Light from an LED inside a quadcopter's arm must show through two slots in the arm's black roof. Design the lens for the front right and rear left arms, 600,000 a year. Datum: body centre on the shells' joint, x out along the arm, y left, mm.

- Slots, mirrored about y 0: x 20.4 to 31.6; y from 1.0 to 2.9 at the outer end and from 1.2 to 3.3 at the inner one; the far edge leaves the outer end along the arm, flaring in an arc to 4.3 at x 21.2; corners 0.5.
- Roof: 0.9 thick, ruled between outlines at z 1.5 and 4.9. Their arm edges lie at y ±3.85 and ±1.0. Arcs flare them inward from x 29.5 and 29.0 on the right, 34.5 and 31.4 on the left, through waists 45° off the arm: 16.05 and 13.0 right, 18.15 and 14.0 left. A crown of radius 630 caps it, 4.7 up at the centre.
- A 1.0 stud hangs from the roof at x 28.9; its head will bear at z 2.25.
- LED: x 24.4, top at z -2.6.

Two slots with a strip of roof between them suggest one piece: two ribs that fill the slots, joined by a bridge under the strip. One moulding then needs one stud. I choose frosted polystyrene, which moulds crisply and spreads a single LED's light along both ribs.

The ribs keep 0.15 play to the slot's edges and stand 0.15 proud of the roof, following its slope. Because the roof flares differently on the left and the right, the lens is handed and can't serve the other two arms.

The bridge runs from 26.6 to 31.2 and fits against the roof's inner face. Its flat underside at 2.25 takes the stud's head. The 1.15 hole widens towards the roof, so it finds the stud easily.

Over the LED I hollow the underside by 1.1 with 30° bevels, which catch the light and turn it into the ribs.

CAD program (build123d, mm):

```python
"""Lens A. Two ribs that fill an arm's windows, and a bridge under the strip between them. The origin is under the stud's hole, 28.9 out along the arm from the body's centre and 18 below the shells' joint."""

import functools
import math
from build123d import *

MOTOR_SQUARE = 66
REACH = MOTOR_SQUARE / math.sqrt(2)
ARMS = {"front right": 45, "rear right": -45, "rear left": -135, "front left": 135}
SEAM = 18  # where the shells meet
UPPER_WALL = 0.9
UPPER_ROWS = ((0, 3.9, 16.1, 18.2), (1.5, 3.85, 16.05, 18.15), (4.9, 1.0, 13.0, 14.0))
LOWER_ROWS = ((0, 3.9, 16.1, 18.2), (-1.2, 3.85, 16.05, 18.15), (-6.6, 1.9, 13.8, 15.7))
DECK, DECK_RADIUS = 4.7, 630
BELLY, BELLY_RADIUS, BELLY_ROUND = -6.1, 340, 1.6
WINDOW_FROM, WINDOW_TO, WINDOW_INNER, WINDOW_FLARE, WINDOW_CORNER = 20.4, 31.6, 1.0, 4.3, 0.5
WINDOW_OUTER = 2.9  # leaves a full wall beside the window
POD_R = 5.0
LEAD_IN = 0.3
LENS_PROUD, LENS_PLAY, LENS_BOTTOM = 0.15, 0.15, SEAM + 2.25
LENS_BRIDGE_FROM, LENS_BRIDGE_TO = 26.6, 31.2
LENS_HOLLOW, LENS_HOLLOW_DEPTH = ((19, 3.8), (26.4, 2.3)), 1.1  # along, across
STAKE_AT = 28.9
STAKE_HOLE = 1.15


def on_arm(angle, along, across=0, z=0):
    """A point given on the arm that points to that angle."""
    return Vector(along, across, z).rotate(Axis.Z, angle)


def both_sides(half):
    """A closed outline from its half on the +y side."""
    return [*((x, -y) for x, y in half), *reversed(half)]


def cross(arm, side, end, reach):
    """The X-shaped outline: two crossed bars, blended by arcs that leave the side and end waists."""
    with BuildSketch() as outline:
        with BuildLine():
            for quarter, waist in enumerate((side, end, side, end)):
                blend = (waist - arm * math.sqrt(2)) / (math.sqrt(2) - 1) + arm
                right, left = 90 * quarter - 45, 90 * quarter + 45
                Line(on_arm(right, reach, arm), on_arm(right, blend, arm))
                ThreePointArc(on_arm(right, blend, arm), on_arm(90 * quarter, waist), on_arm(left, blend, -arm))
                Polyline(on_arm(left, blend, -arm), on_arm(left, reach, -arm), on_arm(left, reach, arm))
        make_face()
    return outline.sketch


@functools.cache
def hull(up, wall=0.0):
    """Body and arms above (1) or below (-1) the seam, lofted and then crowned; with a wall, the room inside."""
    (rim, knee, top), crown, radius = (UPPER_ROWS, DECK, DECK_RADIUS) if up > 0 else (LOWER_ROWS, BELLY, BELLY_RADIUS)
    lean = math.atan2(knee[2] - top[2], abs(top[0] - knee[0]))
    inward = ((1 if wall else 0, wall), (wall * math.tan(lean / 2), wall), (wall * math.sin(lean), wall * math.cos(lean)))
    apex, rim_r = SEAM + crown - up * wall, REACH + POD_R
    sag = lambda r: apex - up * (radius - math.sqrt(radius**2 - r**2))
    with BuildPart() as body:
        loft([Pos(0, 0, SEAM + z - up * drop) * cross(*(w - inset for w in widths), REACH)
              for (z, *widths), (drop, inset) in zip((rim, knee, top), inward)], ruled=True)
        with BuildSketch(Plane.XZ):
            with BuildLine():
                ThreePointArc((0, apex), (rim_r / 2, sag(rim_r / 2)), (rim_r, sag(rim_r)))
                Polyline((rim_r, sag(rim_r)), (rim_r, SEAM - 2 * up), (0, SEAM - 2 * up), (0, apex))
            make_face()
        revolve(axis=Axis.Z, mode=Mode.INTERSECT)
        if up < 0:
            belly = body.faces().filter_by(GeomType.SPHERE)[0]
            fillet(belly.edges().filter_by(GeomType.BSPLINE), BELLY_ROUND - wall)
    return body.part


def turned(profile, rounds=()):
    """A solid about z from its (radius, height) profile; rounds: (number of the corner, radius)."""
    with BuildPart() as solid:
        with BuildSketch(Plane.XZ) as section:
            Polygon((0, profile[0][1]), *profile, (0, profile[-1][1]), align=None)
            for corner, radius in rounds:
                fillet(section.vertices().sort_by_distance((*profile[corner], 0))[0], radius)
        revolve(axis=Axis.Z)
    return solid.part


def windows(play=0.0):
    """The two light windows of an arm that lies along x."""
    start, stop, inner, outer, flare = WINDOW_FROM + play, WINDOW_TO - play, WINDOW_INNER + play, WINDOW_OUTER - play, WINDOW_FLARE - play
    with BuildSketch() as pair:
        with BuildLine():
            edge = Polyline((start + 0.8, flare), (start, flare - 1), (start, inner + 0.2), (stop, inner), (stop, outer))
            TangentArc(edge @ 1, edge @ 0, tangent=(-1, -0.015))
        make_face()
        fillet(pair.vertices(), WINDOW_CORNER - play)
        mirror(about=Plane.XZ)
    return pair.sketch


def lens_hollow():
    """The bevels under both ribs, which catch the LED's light."""
    with BuildPart() as hollow:
        with BuildSketch(Plane.XY.offset(LENS_BOTTOM)):
            with Locations((-STAKE_AT, 0)):
                Polygon(*both_sides(LENS_HOLLOW), align=None)
        extrude(amount=LENS_HOLLOW_DEPTH, taper=30)
    return hollow.part


to_lens = Pos(-STAKE_AT, 0) * Rot(0, 0, -ARMS["front right"])
with BuildPart() as bridge:
    with Locations((LENS_BRIDGE_FROM - STAKE_AT, 0, LENS_BOTTOM)):
        Box(LENS_BRIDGE_TO - LENS_BRIDGE_FROM, 2 * WINDOW_INNER + 1, 4, align=(Align.MIN, Align.CENTER, Align.MIN))
    add(to_lens * hull(1, UPPER_WALL), mode=Mode.INTERSECT)
with BuildPart() as lens:
    extrude(Pos(-STAKE_AT, 0, LENS_BOTTOM) * windows(LENS_PLAY), amount=4, dir=(0, 0, 1))
    add(Pos(0, 0, LENS_PROUD) * to_lens * hull(1), mode=Mode.INTERSECT)
    add(bridge.part)
    add(lens_hollow(), mode=Mode.SUBTRACT)
    add(turned(((STAKE_HOLE / 2, LENS_BOTTOM), (STAKE_HOLE / 2, LENS_BOTTOM + 0.6), (STAKE_HOLE / 2 + LEAD_IN, LENS_BOTTOM + 1.2))), mode=Mode.SUBTRACT)

result = lens.part
```
